Two of these blades form each clockwise rotor (seen from above) of a 527 g camera quadcopter, and fold back beside the body for carrying. Each swings freely on a 3.5 mm post, 7.15 mm from the rotor's axis, between a hub face and a link plate 5.5 mm above it; a central pillar up to 6.6 mm across stands on the rotor's axis. The pair must lift 1.3 N in hover at about 6,200 rpm for some 16 mN m of torque, and 2.6 N at full throttle, near 8,800 rpm. The nearest body wall is 92.6 mm from the rotor's axis. Expect grass, grit and light knocks at 0 to 40 °C. 200,000 are needed a year.

Lift for little torque asks for the largest circle that fits. The tip lies 82.5 mm from the pivot, so it runs at 89.7 mm and clears the wall by about 3 mm.

The blade is widest, about 22 mm, a quarter of the way out, and narrows toward the tip. Pitch falls from 17° near the root to 11° at the tip, because the tip moves faster. The section is cambered, with a round nose.

Glass-filled nylon is stiff enough at 1 to 2 mm thickness. Injecting it from the root lays the fibres along the pull. Toward its trailing edge the section stays at least 0.86 mm thick until its last millimetre so that the long edge fills; that costs some drag.

The root swells into an eye 7.4 mm across and 5.3 mm high, with a 3.75 mm hole. This leaves 0.2 mm of end play, so the blade flings itself open. At 8,800 rpm a blade of about 2.4 g, centred some 40 mm out, pulls about 80 N: about 4 MPa across the eye.

The model, in CadQuery:

```python
"""Blade A."""

import math
import cadquery as cq

EYE_D = 3.75
BLADE_ROOT_D = 7.4
BLADE_ROOT_H = 5.3
BLADE_ROWS = [  # along, leading edge, trailing edge, height of the leading edge, pitch, thickness; the root swells to blend into the eye
    (0, -2.6, 2.4, 3.1, 14, 3.8), (3, -3.9, 2.9, 3.5, 16, 3.5), (5.5, -4.9, 4.3, 3.95, 16.5, 2.5), (8, -5.9, 6.3, 4.2, 17, 2.1), (14, -7.3, 12.2, 4.4, 16.5, 1.9),
    (21, -7.9, 14.3, 4.6, 15.5, 1.8), (28, -8.4, 13.2, 4.9, 15, 1.7), (41, -8.7, 10.1, 5.3, 14, 1.5), (56, -8.1, 7.1, 5.8, 13, 1.3),
    (70, -7.1, 4.9, 6.3, 12, 1.2), (77, -6.1, 3.4, 6.5, 11.5, 1.1), (80.5, -4.8, 2.1, 6.4, 11, 1.0), (82.5, -2.7, -0.1, 6.1, 11, 0.95)]
BLADE_CAMBER = 0.025
BLADE_EDGE, BLADE_TAIL = 0.3, (1.0, 0.86)  # the trailing edge closes over its last millimetre, from the least wall that fills
AEROFOIL = [(0, 0), (0.03, 0.47), (0.12, 0.83), (0.3, 1), (0.55, 0.83), (0.8, 0.43), (1, 0)]  # round-nosed: share of the chord, share of the thickness


def faired(rows, at):
    """The row at a place between the given ones, on smooth curves."""
    k = max(i for i in range(len(rows) - 1) if rows[i][0] <= at)
    rate = lambda i: [(v - u) / (rows[i + 1][0] - rows[i][0]) for u, v in zip(rows[i], rows[i + 1])]
    slope = lambda i: [2 * p * q / (p + q) if p * q > 0 else 0 for p, q in zip(rate(max(i - 1, 0)), rate(min(i, len(rows) - 2)))]
    h = rows[k + 1][0] - rows[k][0]
    t = (at - rows[k][0]) / h
    return [(1 + 2 * t) * (1 - t) ** 2 * a + t * (1 - t) ** 2 * h * p + t * t * (3 - 2 * t) * b + t * t * (t - 1) * h * q
            for a, b, p, q in zip(rows[k], rows[k + 1], slope(k), slope(k + 1))]


def blade_stations():
    return [*range(0, 28, 2), *range(28, 72, 4), 72, 74.5, 77, 79, 80.5, 81.4, 82, BLADE_ROWS[-1][0]]


def camber_line(along):
    """Points across the blade from leading to trailing edge, each with the half thickness there."""
    _, lead, trail, z, pitch, thick = faired(BLADE_ROWS, along)
    chord, (tail, least) = trail - lead, BLADE_TAIL
    body = max(1 - tail / chord, 0.8)
    shape = [(t * body, thick * share if t <= 0.3 else least + (thick - least) * share) for t, share in AEROFOIL] + [(1, BLADE_EDGE)]
    return [(cq.Vector(along, lead + chord * t, z - chord * (t * math.tan(math.radians(pitch)) - 4 * BLADE_CAMBER * t * (1 - t))), depth / 2) for t, depth in shape]


def blade_section(along):
    line, steps = camber_line(along), [math.sqrt(t) for t, _ in AEROFOIL]
    upper, lower = ([p + cq.Vector(0, 0, way * half) for p, half in line] for way in (1, -1))
    skin = cq.Edge.makeSpline(upper[-2::-1] + lower[1:-1], parameters=[1 - s for s in steps[::-1]] + [1 + s for s in steps[1:]])
    tail = [*lower[-2:], *upper[:-3:-1]]
    return cq.Wire.assembleEdges([skin, *(cq.Edge.makeLine(a, b) for a, b in zip(tail, tail[1:]))])


def make_blade_a():
    """For the clockwise rotors."""
    blade = cq.Workplane(obj=cq.Solid.makeLoft([blade_section(along) for along in blade_stations()]))
    root = cq.Workplane(cq.Plane((0, 0, 0), (0.6, 0.8, 0), (0, 0, 1))).circle(BLADE_ROOT_D / 2).extrude(BLADE_ROOT_H)
    blade = blade.union(root).edges("%CIRCLE").edges(">Z").fillet(0.6)

    # the eye, with a lead-in below its counterbore
    r, seat = EYE_D / 2, BLADE_ROOT_H - 0.5
    eye = (
        cq.Workplane("XZ")
        .polyline([(0, 0), (r, 0), (r, seat - 0.3), (r + 0.3, seat), (2.4, seat), (2.4, BLADE_ROOT_H), (0, BLADE_ROOT_H)])
        .close()
        .revolve(360, (0, 0), (0, 1))
    )
    return blade.cut(eye)


result = make_blade_a()
```
